A robot arm's cast base has four feet, which don't match the anchors already set in its cells. This part joins the two. Origin: the robot's vertical axis; x to the right, y toward its front.

- The base stands on top, with M16 × 40 screws at x = ±228, y = −155 and y = 175. Each passes 22 mm of foot.
- The feet are 64 mm square round those screws.
- The floor has M20 anchors at x = ±250, y = ±270. Their nuts must be reachable with the robot in place.
- In an emergency stop the arm tilts its base with 4,500 N m and twists it with 2,450 N m.
- The floor is wet with coolant.
- 1,500 a year.

A flat plate does the whole job, so it is laser-cut from S235, tapped and painted. A casting or a welded frame would add cost and no function.

The thickness comes from the screws. They reach 18 mm below the feet, so 20 mm of plate takes the full thread without touching the floor. Tilting over the 330 mm between the screw rows pulls with 4,500 / 0.33 = 13.6 kN on two screws, or 6.8 kN each. The plate carries that 115 mm to the rear anchors: 1,570 N m over its width at the tapped holes gives about 43 MPa, far below yield.

At 580 × 620 mm the plate leaves 40 mm from each anchor's centre to the edges. The anchor holes are 22 mm, for some error in the floor. The anchors lie outside the feet, so a socket reaches each nut. The corners are rounded to 20 mm.

CAD program (CadQuery, mm):

```python
"""Floor plate."""

import cadquery as cq

FLOOR_PLATE = (580, 620, 20)
FOOT_X = 228
FOOT_YS = (-155, 175)
FOOT_BOLT = 16


def grid(us, vs):
    return [(u, v) for u in us for v in vs]


width, length, thickness = FLOOR_PLATE

result = (
    cq.Workplane("XY")
    .box(width, length, thickness, centered=(True, True, False))
    .edges("|Z")
    .fillet(20)
    .faces(">Z")
    .workplane(origin=(0, 0, thickness))
    .rarray(width - 80, length - 80, 2, 2)
    .hole(2 * 11)  # for M20 floor anchors
    .faces(">Z")
    .workplane(origin=(0, 0, thickness))
    .pushPoints(grid((-FOOT_X, FOOT_X), FOOT_YS))
    .hole(FOOT_BOLT)
)
```
